- Holds the thrust bearings of a 10 kN screw cylinder and links its barrel to the coupling housing.
- Datum: front face, against a 1.5 mm plate on an 80 mm square barrel end. Four M8 screws on a 64 mm square pull the two together.
- Two bearings, 52 mm outside and 15 mm wide each, lie between 12 and 42 mm.
- A steel gland clamps them from the front: flange 71.97 mm across, reaching 9.5 mm in, with six M4 screws on a 61 mm circle reaching 20.8 mm.
- A bearing nut turns between 42 and 52 mm; its socket is 38 mm across.
- Behind, a housing with a 60 mm centring bore is held by six M5 screws on a 70 mm circle. A 55 mm coupling hub turns from 53.5 mm onward.
- 15 kN both ways; motor and gearbox, 9 kg, hang behind.
- 400 a year.

A push ends on the shoulder behind the bearings, so I size that first. It is 10.5 mm thick and narrows to 45 mm, which also lets the 38 mm socket through. The outer ring bears on about 450 mm², so 15 kN gives 33 MPa. 6061 is enough, and black anodising protects it.

The block is milled from solid, 80 mm square and 52.5 mm long. The 52 mm bearing seat and the 72 mm gland recess, 10 mm deep, are bored in one set-up, so the gland centres on the screw's axis. The recess is 0.5 mm deeper than the gland's flange reaches, so its screws clamp the bearings and not the block.

At the rear a 59.97 mm pilot, 3 mm high, centres the housing. Its inside is opened to 57 mm, because the coupling hub turns within it. The M8 heads sink 8.5 mm into the rear face, so the housing sits flat over them.

The model, in build123d:

```python
"""Bearing block."""

import math
from build123d import *

SLIP = 0.03  # off a spigot's diameter
EDGE = 0.5  # lead-in chamfer
SMALL_EDGE = 0.3
PITCH = {3: 0.5, 4: 0.7, 5: 0.8, 6: 1, 8: 1.25, 10: 1.5, 12: 1.75}
TAP_DRILL = {3: 2.5, 4: 3.3, 5: 4.2, 6: 5, 8: 6.8, 10: 8.5, 12: 10.2}
CLEARANCE = {3: 3.4, 4: 4.5, 5: 5.5, 6: 6.6, 8: 9}
COUNTERBORE = {4: 8, 5: 9.5, 8: 14}
DRILL_PAST = 4  # pitches of plain hole under a blind thread
FLANGE_T = 20
TIE_SQUARE, TIE = 64, 8  # the M8 screws at the barrel's corners
TIE_SINK = 8.5
BARREL_W = 80
BARREL_L = 320
PLATE_T = 1.5
THRUST_BEARING = (20, 52, 15)
BLOCK_L, BLOCK_R = 52.5, 5
BLOCK_SHOULDER_D, BLOCK_PILOT_D, BLOCK_PILOT_L = 45, 60, 3
HUB_RECESS_D = 57  # the coupling's first hub turns inside the pilot
GLAND_D = 72
GLAND_RECESS_L = 10
GLAND_NOSE_L = 2
GLAND_CIRCLE = 61
GLAND_SCREW = 4
GLAND_SCREWS = 6
GLAND_THREAD = 13
HOUSING_CIRCLE, HOUSING_SCREW, HOUSING_SCREWS, HOUSING_THREAD = 70, 5, 6, 14
X_PLATE = FLANGE_T + BARREL_L
X_BLOCK = X_PLATE + PLATE_T
X_THRUST = X_BLOCK + GLAND_RECESS_L + GLAND_NOSE_L


def lands(start, *steps, inside=False):
    """The (diameter, z) outline of a stepped shaft or bore. A step is (diameter, its end, chamfer at its start, chamfer at its end)."""
    way, points = (2 if inside else -2), []
    for d, end, first, last in ((*step, 0, 0)[:4] for step in steps):
        points += [(d + way * first, start), (d, start + first)] if first else [(d, start)]
        points += [(d, end - last), (d + way * last, end)] if last else [(d, end)]
        start = end
    return [p for k, p in enumerate(points) if k == 0 or math.dist(p, points[k - 1]) > 1e-6]


def half_section(outside, inside=None):
    """The sketch to revolve, between an outside and an inside outline."""
    inside = inside or [(0, outside[0][1]), (0, outside[-1][1])]
    with BuildSketch(Plane.XZ) as section:
        with BuildLine():
            Polyline([(d / 2, z) for d, z in outside + inside[::-1]], close=True)
        make_face()
    return section.sketch


def polar(radius, angle):
    return (radius * math.cos(math.radians(angle)), radius * math.sin(math.radians(angle)))


def bolt_circle(diameter, angles=(45, 135, 225, 315)):
    return [polar(diameter / 2, angle) for angle in angles]


def corners(width, height):
    return [(width / 2, height / 2), (-width / 2, height / 2), (-width / 2, -height / 2), (width / 2, -height / 2)]


def tapped_section(d, thread):
    """A blind tapped hole from z = 0 downward: countersink, thread, tap drill and its point."""
    drill, depth = TAP_DRILL[d], thread + DRILL_PAST * PITCH[d]
    return half_section([(d + 2 * SMALL_EDGE, 0), (d, -SMALL_EDGE), (d, -thread), (drill, -thread), (drill, -depth), (0, -depth - 0.3 * drill)], [(0, 0)])


def tapped_hole(d, thread):
    with BuildPart() as hole:
        revolve(tapped_section(d, thread), Axis.Z)
    return hole.part


TIE_HOLES = corners(TIE_SQUARE, TIE_SQUARE)
GLAND_HOLES = bolt_circle(GLAND_CIRCLE, [360 * k / GLAND_SCREWS for k in range(GLAND_SCREWS)])
BLOCK_SEAT_L = X_THRUST - X_BLOCK + 2 * THRUST_BEARING[2]
BLOCK_INSIDE = lands(0, (GLAND_D, GLAND_RECESS_L, EDGE), (THRUST_BEARING[1], BLOCK_SEAT_L, EDGE), (BLOCK_SHOULDER_D, BLOCK_L, 0, EDGE),
                     (HUB_RECESS_D, BLOCK_L + BLOCK_PILOT_L), inside=True)
HOUSING_HOLES = bolt_circle(HOUSING_CIRCLE, [360 * k / HOUSING_SCREWS for k in range(HOUSING_SCREWS)])

with BuildPart() as part:
    with BuildSketch():
        RectangleRounded(BARREL_W, BARREL_W, BLOCK_R)
    extrude(amount=BLOCK_L)
    chamfer(part.edges().group_by(Axis.Z)[0] + part.edges().group_by(Axis.Z)[-1], SMALL_EDGE)
    revolve(half_section(lands(BLOCK_L, (BLOCK_PILOT_D - SLIP, BLOCK_L + BLOCK_PILOT_L, 0, EDGE))), Axis.Z)
    revolve(half_section(BLOCK_INSIDE), Axis.Z, mode=Mode.SUBTRACT)
    with Locations(Plane.YX.offset(-GLAND_RECESS_L)):
        with Locations([(y, x) for x, y in GLAND_HOLES]):
            add(tapped_hole(GLAND_SCREW, GLAND_THREAD), mode=Mode.SUBTRACT)
    with Locations(Plane.XY.offset(BLOCK_L)):
        with Locations(TIE_HOLES):
            CounterBoreHole(CLEARANCE[TIE] / 2, COUNTERBORE[TIE] / 2, TIE_SINK)
        with Locations(HOUSING_HOLES):
            add(tapped_hole(HOUSING_SCREW, HOUSING_THREAD), mode=Mode.SUBTRACT)

result = part.part
```
